Spectators should see one glowing body under the drone, not eight separate coloured emitters. Design the cover that does this.

Datum: the flat underside of the heat plate, at its centre, depths measured downward. The light board is 51.5 mm across and its face lies at 2.1 mm; screw heads on it reach 4.3 mm. Between board and plate lies a soft thermal pad, 53.5 mm across and 0.5 mm thick. The plate has 3.4 mm holes at (0, ±33) for the 2.9 mm screws that hold the cover, and the same fixings clamp a shell above.

The ground is 35.3 mm below the plate. In a hard landing the undercarriage sinks 11 mm, so stay within 24 mm. A worse landing may strike the cover. It lives in showers and evening air, near a plate at up to 75 °C. Yearly need: 3,000.

Distance mixes colours, and ground clearance limits distance. I make the dome 19 mm deep. Its floor then lies 15.5 mm from the board's face, and 5 mm remain above the ground in the hard landing.

Opal polycarbonate scatters the light, stands 75 °C and survives a knock that would crack acrylic. The wall is 1.4 mm below the level of the lugs, which keeps the glow even. The top 2 mm of the rim are up to 1.7 mm thick, but they lie above the board's face.

The side leans by 2° for release from the mould and runs into the floor with a 16 mm radius, so there is no dark corner and no edge to catch on the ground. At the plate the inside radius is 26.9 mm, 1.1 mm outside the board but only 0.15 mm outside the thermal pad. The screws have 0.15 mm of play in the lugs and 0.25 mm in the plate, so the cover can shift 0.4 mm and its rim can trap the pad. I therefore ask the pad's designer to cut it to 52 mm across, which leaves 0.9 mm and still covers the board. Two lugs, 2 mm thick and 9 mm wide, reach out to the fixing holes and carry 3.2 mm holes of their own.

Nothing seals the dome's rim to the plate, so in a closed bowl rain that creeps in, and dew, would stand and could splash onto the live board. A 4 mm hole through the middle of the floor, its lowest place, lets the water out. From a few angles an emitter can show bare through this hole, as a 4 mm spark in a glow 56 mm wide.

The part in OpenSCAD (millimetres):

```openscad
// Diffuser, drawn upside down: origin at the centre of the plate's underside, z is the depth below it.

$fn = 180;

eps = 0.01;
DRAFT = 1;
M3_CLEAR = 3.2;
BELLY_D = 57;
LUG_Y = 33;
BELLY_BOSS_D = 6.4;
DOME_WALL = 1.4;
DOME_R = 16;
DOME_H = 19;
DOME_LUG_T = 2;
DRAIN_D = 4;

LUGS = [[0, -LUG_Y], [0, LUG_Y]];

module lugged_disc(diameter) {
    offset(r = -2) offset(delta = 2) {
        circle(d = diameter);
        hull()
            for (p = LUGS)
                translate(p) circle(d = BELLY_BOSS_D + 2.6);
    }
}

// below: how far the wall runs on past z = 0
module dome(inset, below = 0) {
    radius = BELLY_D / 2 - 0.2 - inset;
    high = DOME_H - inset;
    lean = 2 * DRAFT;
    r = DOME_R - inset;
    cz = high - r;
    cx = radius - cz * tan(lean) - r / cos(lean);
    steps = ceil($fn / 4);

    rotate_extrude()
        polygon(concat(
            [[0, -below], [radius + below * tan(lean), -below]],
            [for (i = [0 : steps])
                let (a = lean + i * (90 - lean) / steps)
                [cx + r * cos(a), cz + r * sin(a)]],
            [[0, high]]
        ));
}

difference() {
    union() {
        dome(0);
        linear_extrude(DOME_LUG_T) lugged_disc(BELLY_D);
    }
    dome(DOME_WALL, eps);
    for (p = LUGS)
        translate([p.x, p.y, -eps])
            cylinder(d = M3_CLEAR, h = DOME_LUG_T + 2 * eps);
    // lets rain and dew out at the lowest place of the floor
    translate([0, 0, -eps])
        cylinder(d = DRAIN_D, h = DOME_H + 2 * eps);
}
```
